A rope pulls a folding grapnel through this piece, which is also the screw that locks its claws. A 16 mm rope ties to the lower end. Heights run from the clamping face of the cap, which is 7 mm thick, tapped M10 × 1.5 and held against turning by a 3 mm cross pin 3.5 mm up. Going down, the hub has an M10 thread from 15 to 26 mm, a plain 10.5 mm bore to 30.5 mm and a 12 mm bore to its mouth at 52 mm. From the locked position the piece must rise 7.5 mm and then stop against the hub. Folded claw points rest on it 5 mm from the axis, about 100 mm down. It carries 2.9 kN, with 79 N m of bending at the hub's mouth, in salt water. It may reach 205 mm down; 20,000 are needed a year.

The claw points and the M10 thread both ask for a 10 mm rod. There, 79 N m is 800 MPa, or 840 with the pull added, so I use stainless 17-4 PH aged to H1025, which yields at 1,000 MPa or more. Stainless 420 at 46 HRC yields near 1,250, which meets the load but not the salt water: 420 pits there, and at this hardness and stress a pit can grow into a crack and drop the load. 17-4 PH still needs a rinse in fresh water after use.

Rod and eye are drop forged in one piece, parted through the plane of the eye. The forging is solution treated and aged before it is turned. The eye has an 18.8 mm bore and a 6 mm round section; the rod narrows toward it and blends in. The whole reaches 184 mm down.

The upper end is turned. An 11.9 mm journal runs in the hub's 12 mm bore and shares the bending with the thread. The ramp above it meets the step at 30.5 mm after 7.5 mm of travel. Below the journal, where the rod is bent most, a 5 mm radius softens the change of size. The thread runs out on the full rod, with no groove to weaken it.

The cross hole is 3.3 mm for the 3 mm pin, so the pin takes the torque and leaves the pull to the thread.

The part in CadQuery (millimetres):

```python
"""Shank, in stainless 17-4 PH aged to H1025.

Heights count up from the bottom of the eye; the cap's clamping face is at z = 184.
"""

from math import radians, tan
import cadquery as cq

LENGTH = 191
BREAK = 0.4  # chamfer at the hub's mouth; the journal's lower ramp starts where it ends
SHANK_D = 10
EYE_BORE, EYE_WIRE = 18.8, 6
NECK_D, NECK_L, NECK_BLEND = 5.5, 15, 6
PITCH, TURNS = 1.5, 5  # thread ISO M10 for hub and cap, and its turns from locked to free
LEAD_IN, RUN_OUT = 1, 4.5  # the thread runs out on the full rod, with no groove
JOURNAL_PLAY, RAMP = 0.1, 2  # the journal takes the shank's bending; its upper ramp ends the travel
RAMP_BLEND = 5  # under the journal, where the rod is bent most
CENTRE_D = 2  # 60 degree centre hole in the tip
CAP_H = 7
CAP_GAP = 3  # from the cap's clamping face down to the underside of the hub's lip
PIN_TURN = 60
PIN_HOLE = 3.3  # in the shank: the pin takes the torque, and leaves the pull to the thread
HUB_BORE = 12
SLEEVE_L = 26
LIP_H = 2.5
HUB_THREAD_L, THREAD_ROOM = 11, 10.5  # the thread, and the plain bore at both its ends
THREAD_SINK = 2  # from the floor of the hub's claw slots down to its thread
BRACKET_H = 23
PIVOT_DROP = 8
HEEL_DROP = 2
EYE_R = (EYE_BORE + EYE_WIRE) / 2
EYE_Z = EYE_R + EYE_WIRE / 2
CAP_Z = LENGTH - CAP_H
HEEL_RISE = PIVOT_DROP + CAP_GAP
PIVOT_Z = CAP_Z - HEEL_RISE
SEAT_Z = PIVOT_Z - HEEL_DROP
HUB_Z = CAP_Z - CAP_GAP + LIP_H
CROWN_H = LIP_H + BRACKET_H
HUB_L = CROWN_H + SLEEVE_L
SLOT_DEPTH = HUB_Z - SEAT_Z
THREAD_DEPTH = SLOT_DEPTH + THREAD_SINK
BORE_L = HUB_L - THREAD_DEPTH - HUB_THREAD_L - RUN_OUT
JOURNAL_D = HUB_BORE - JOURNAL_PLAY
RAMP_Z = HUB_Z - HUB_L + BREAK
STOP_Z = HUB_Z - HUB_L + BORE_L - TURNS * PITCH  # where the upper ramp is as wide as the plain bore
JOURNAL_Z = STOP_Z + RAMP * (THREAD_ROOM - SHANK_D) / (JOURNAL_D - SHANK_D)
PIN_Z = CAP_Z + CAP_H / 2
TIP_Z = LENGTH + LEAD_IN
CENTRE_DEPTH = CENTRE_D / 2 / tan(radians(30))
SHANK_END = [  # diameter and height, from the journal up
    (JOURNAL_D, RAMP_Z + RAMP), (JOURNAL_D, JOURNAL_Z - RAMP), (SHANK_D, JOURNAL_Z), (SHANK_D, LENGTH),
    (SHANK_D - 2 * LEAD_IN, TIP_Z), (CENTRE_D, TIP_Z), (0, TIP_Z - CENTRE_DEPTH)]


def shank_body(end):
    neck_z = EYE_Z + EYE_R
    rod = (
        cq.Workplane("YZ")
        .polyline([(d / 2, z) for d, z in reversed(end)]
                  + [(SHANK_D / 2, RAMP_Z), (SHANK_D / 2, neck_z + NECK_L)])
        .tangentArcPoint((NECK_D / 2, neck_z), relative=False)
        .lineTo(0, neck_z)
        .close()
        .revolve(360, (0, 0, 0), (0, 1, 0))
        .edges().filter(lambda e: abs(e.Center().z - RAMP_Z) < 0.01)
        .fillet(RAMP_BLEND)
    )
    eye = cq.Solid.makeTorus(EYE_R, EYE_WIRE / 2, cq.Vector(0, 0, EYE_Z), cq.Vector(0, -1, 0))
    return rod.union(cq.Workplane(obj=eye)).edges("%BSPLINE").fillet(NECK_BLEND)


pin_hole = (
    cq.Workplane("YZ", origin=(-SHANK_D, 0, PIN_Z))
    .circle(PIN_HOLE / 2)
    .extrude(2 * SHANK_D)
    .rotate((0, 0, 0), (0, 0, 1), PIN_TURN)
)

result = shank_body(SHANK_END).cut(pin_hole)
```
